This upright joins the lower ring of a robot's chassis to its top plate and backs the outer skin.
- Datum: top face of the ring, on the seam between two skin panels.
- The top plate's underside is 118 mm above the ring.
- Two 2 mm panels lie on the outer face and meet at the seam. Their 4.2 mm holes for M3 screws are 8 mm to each side of it. One panel has them 28 and 106 mm up, the other only 28 mm up; either may lie on the left.
- At the robot's ends one unbroken panel covers the part and uses a single hole of the same pattern.
- Load: the robot is jacked up under the ring, about 800 N at a corner. The corner's middle lies up to 145 mm along the ring's side from the middle of the nearest bars, and up to 24 mm inward of them.
- Welded surroundings, powder-coated; indoor use.
- Eight per robot, 480 a year.

A plain flat bar does all of this: 40 x 118 mm, laser-cut from 6 mm S235 and welded to ring and top plate.

Jacking presses it with 800 / (40 x 6) = 3.3 MPa, but the jack stands aside and bends it too. If one bar took a whole corner, that would add 800 x 145 / (6 x 40² / 6) = 73 MPa across its width and 800 x 24 / (40 x 6² / 6) = 80 MPa through its thickness. That makes 156 MPa, against the 235 MPa at which S235 yields, and the bar on the corner's other side shares the load, so strength does not set the size. The width gives each panel a 20 mm landing and leaves 12 mm from each screw to the bar's edge. The 6 mm thickness takes an M3 thread directly, twelve turns of it, so no nuts are needed behind the skin.

All eight have the same four threads, though a place at the sides uses three and one at the ends a single one. That keeps a single piece for sides and ends. The pattern is symmetrical left to right but not top to bottom: the upper holes are 12 mm from their end and the lower ones 28 mm, so the welder must watch which end is up.

CAD program (OpenSCAD, mm):

```openscad
// Stanchion. x runs across it from the seam, y up from the floor (the ring's top face is at y = 44), z outward from its outer face.

$fn = 96;

SKIN = 2;  // every cover, door and panel
BUMPER_Z = 41;
PLATE = 6;  // chassis plates
BASE_TOP = 170;
CHASSIS_TOP = BASE_TOP - SKIN;
CHASSIS_UNDER = CHASSIS_TOP - PLATE;
RING_TOP = BUMPER_Z + PLATE / 2;
STANCHION_WIDE = 40;
STANCHION_HOLE = 8;
SKIRT_SCREW_Z = [72, 150];

module bar() {
    difference() {
        translate([-STANCHION_WIDE / 2, RING_TOP, -PLATE])
            cube([STANCHION_WIDE, CHASSIS_UNDER - RING_TOP, PLATE]);
        for (x = [-STANCHION_HOLE, STANCHION_HOLE], z = SKIRT_SCREW_Z)
            translate([x, z, -PLATE - 1])
                cylinder(d = 3, h = PLATE + 2);
    }
}

bar();
```
